This shaft drives the rack of a hand-cranked sausage stuffer. Distances run along it from the rack's axis, positive toward the crank.

- Rack: module 2, 20 degrees, teeth 17 mm wide at the tips, up to 7.2 kN. It moves about 82 mm a turn; its pitch line is 13.6 mm from the shaft's axis.
- Inner bush: 16 mm bore, from -37 to -20 mm. A washer on it ends at -18.8 mm.
- Two disc springs, 16.3 mm bore and 2.8 mm long together when fitted, push the shaft outward from that washer with about 550 N.
- Outer bush: 25 mm bore, from 72 to 92 mm, in a 32 mm housing bore. The shaft goes in through that bore before the bush.
- Gear: 32 mm bore, from 42 to 70.5 mm, held by a 5 mm cross pin at 63 mm; up to 126 N m.
- A frame sheet at 92 to 94 mm has a 15 mm hole.
- Crank: 11.2 mm square socket, from 110 to 131 mm, slid on by hand, often wet.
- 2,000 a year.

The 82 mm a turn means 13 teeth of module 2, and I cut them in the shaft itself. Their tips are 31.2 mm across, so they pass the 32 mm bore; a fourteenth tooth would not. So few teeth would be undercut by the hob, so the profile is shifted by 0.3 modules, which also suits the given 13.6 mm.

On the rack's 17 mm the teeth see roughly 7,200 / (17 x 2 x 0.33) = 640 MPa. That calls for 16MnCr5, turned, hobbed, case hardened and ground.

A 22 mm neck beside the teeth lets the hob run out. Then a collar just under 32 mm carries the gear and its cross hole. The collar's end face, at 72 mm, runs on the outer bush, and a shoulder at -16 mm takes the springs, so they press the shaft against that bush.

Both journals are ground 0.06 mm under the bush bores. The outer end is 14 mm round, to pass the frame, with an 11 mm square milled on it. Nickel plating protects it from the wet.

The part in FreeCAD (millimetres):

```python
"""Fast shaft."""

from math import acos, cos, pi, radians, sin, tan

import FreeCAD as App
import Part
from FreeCAD import Vector

UPRIGHT_X = 92
PRESSURE_ANGLE, SHIFT, BACKLASH = 20, 0.3, 0.1
RACK_M = 2
PINION_TEETH = 13
SHAFT_PLAY, END_PLAY, ROOT_R = 0.06, 0.5, 0.8
FAST_TIP_D, FAST_NECK_D, FAST_JOURNAL_D, FAST_BORE = 16, 22, 25, 32  # the pinion goes in through FAST_BORE, the housing bore of the outer bush
FAST_TIP, FAST_THRUST, FAST_TEETH = -38, -16, (-14, 13)
FAST_BUSH_L = 20
GEAR_X = 42
GEAR_PIN_X = 63
GEAR_PIN_D = 5
DRIVE_D, SQUARE, SQUARE_X, SHAFT_END = 14, 11, 98, 131
FAST_COLLAR = UPRIGHT_X - FAST_BUSH_L
SHOULDER_X = UPRIGHT_X - 2 * END_PLAY


def turned(outline, roots=()):
    """A round body about z, from the (diameter, z) corners of its outside. roots: the inside corners that are rounded."""
    section = [(0, outline[0][1]), *[(d / 2, z) for d, z in outline], (0, outline[-1][1])]
    points = [Vector(x, 0, z) for x, z in section]
    face = Part.Face(Part.makePolygon(points + points[:1]))
    body = face.revolve(Vector(0, 0, 0), Vector(0, 0, 1), 360)

    def is_root(edge):
        curve = edge.Curve
        return isinstance(curve, Part.Circle) and any(
            abs(curve.Radius - d / 2) < 1e-3 and abs(curve.Center.z - z) < 1e-3 for d, z in roots
        )

    return body.makeFillet(ROOT_R, [edge for edge in body.Edges if is_root(edge)]) if roots else body


def tip_d(module, teeth, shift):
    return module * (teeth + 2 + 2 * shift)


def tooth_gaps(module, teeth, shift, z, length):
    """The gaps of an involute wheel that has a tooth on +x, as solids that start at z."""
    alpha, pitch = radians(PRESSURE_ANGLE), module * teeth / 2
    base, root, tip = pitch * cos(alpha), pitch + module * (shift - 1.25), pitch + module * (shift + 1.1)
    half_gap = (module * (pi / 2 - 2 * shift * tan(alpha)) + BACKLASH) / (2 * pitch)

    def flank(r):
        roll = acos(min(base / r, 1))
        angle = half_gap + tan(roll) - roll - tan(alpha) + alpha
        return Vector(r * cos(angle), r * sin(angle), z)

    def spline(points):
        curve = Part.BSplineCurve()
        curve.interpolate(points)
        return curve.toShape()

    start = max(base, root + 0.3 * module)
    side = [flank(start + (tip - start) * (k / 5) ** 1.5) for k in range(6)]
    other_side = [Vector(p.x, -p.y, z) for p in reversed(side)]
    root_y = side[0].y - 0.2 * module
    bottom = Part.makePolygon([other_side[-1], Vector(root, -root_y, z), Vector(root, root_y, z), side[0]])
    top = Part.makePolygon([side[-1], Vector(tip, 0, z), other_side[0]])
    outline = Part.Wire([*bottom.Edges, spline(side), *top.Edges, spline(other_side)])
    gap = Part.Face(outline).extrude(Vector(0, 0, length))
    return [gap.rotated(Vector(0, 0, 0), Vector(0, 0, 1), (k + 0.5) * 360 / teeth) for k in range(teeth)]


def drive_end(collar_d, collar, journal):
    """The outline of a shaft from the collar behind its bush to its end."""
    relief = [(journal - 1, collar), (journal - 1, collar + 1.5), (journal, collar + 2.5)]
    return [(collar_d, collar - 0.5), (collar_d - 1, collar), *relief, (journal, SHOULDER_X - 0.5), (journal - 1, SHOULDER_X),
            (DRIVE_D, SHOULDER_X), (DRIVE_D, SHAFT_END - 2), (DRIVE_D - 4, SHAFT_END)]


def pinion_end(tip, tip_dia, shoulder, neck, teeth, outer):
    """The outline of a shaft from its inner tip to the neck in which the hob runs out.."""
    relief = [(tip_dia, shoulder - 2.5), (tip_dia - 1, shoulder - 1.5), (tip_dia - 1, shoulder)]
    return [(tip_dia - 2, tip), (tip_dia, tip + 1), *relief, (neck, shoulder), (neck, teeth[0]),
            (outer - 1, teeth[0]), (outer, teeth[0] + 0.5), (outer, teeth[1]), (neck, teeth[1] + (outer - neck) / 2)]


def fast_outline(stock=0):
    """stock: what is left on the fitting diameters for grinding."""
    tip, collar, journal = (d - SHAFT_PLAY + stock for d in (FAST_TIP_D, FAST_BORE, FAST_JOURNAL_D))
    return [*pinion_end(FAST_TIP, tip, FAST_THRUST, FAST_NECK_D, FAST_TEETH, tip_d(RACK_M, PINION_TEETH, SHIFT)),
            (FAST_NECK_D, GEAR_X - (collar - FAST_NECK_D) / 2), (collar, GEAR_X), *drive_end(collar, FAST_COLLAR, journal)]


def shaft(outline, module, teeth):
    body = turned(outline, roots=[outline[4], outline[6], outline[-8], outline[-3]])
    gaps = tooth_gaps(module, PINION_TEETH, SHIFT, teeth[0], teeth[1] - teeth[0] + 2.5 * module)
    length = SHAFT_END - SQUARE_X
    square = Part.makeBox(SQUARE, SQUARE, length, Vector(-SQUARE / 2, -SQUARE / 2, SQUARE_X))
    around_square = Part.makeCylinder(DRIVE_D, length, Vector(0, 0, SQUARE_X)).cut(square)
    return body.cut(gaps).cut(around_square)


gear_pin = Part.makeCylinder(GEAR_PIN_D / 2, 2 * FAST_BORE, Vector(-FAST_BORE, 0, GEAR_PIN_X), Vector(1, 0, 0))

result = shaft(fast_outline(), RACK_M, FAST_TEETH).cut(gear_pin).removeSplitter()
Part.show(result)
```
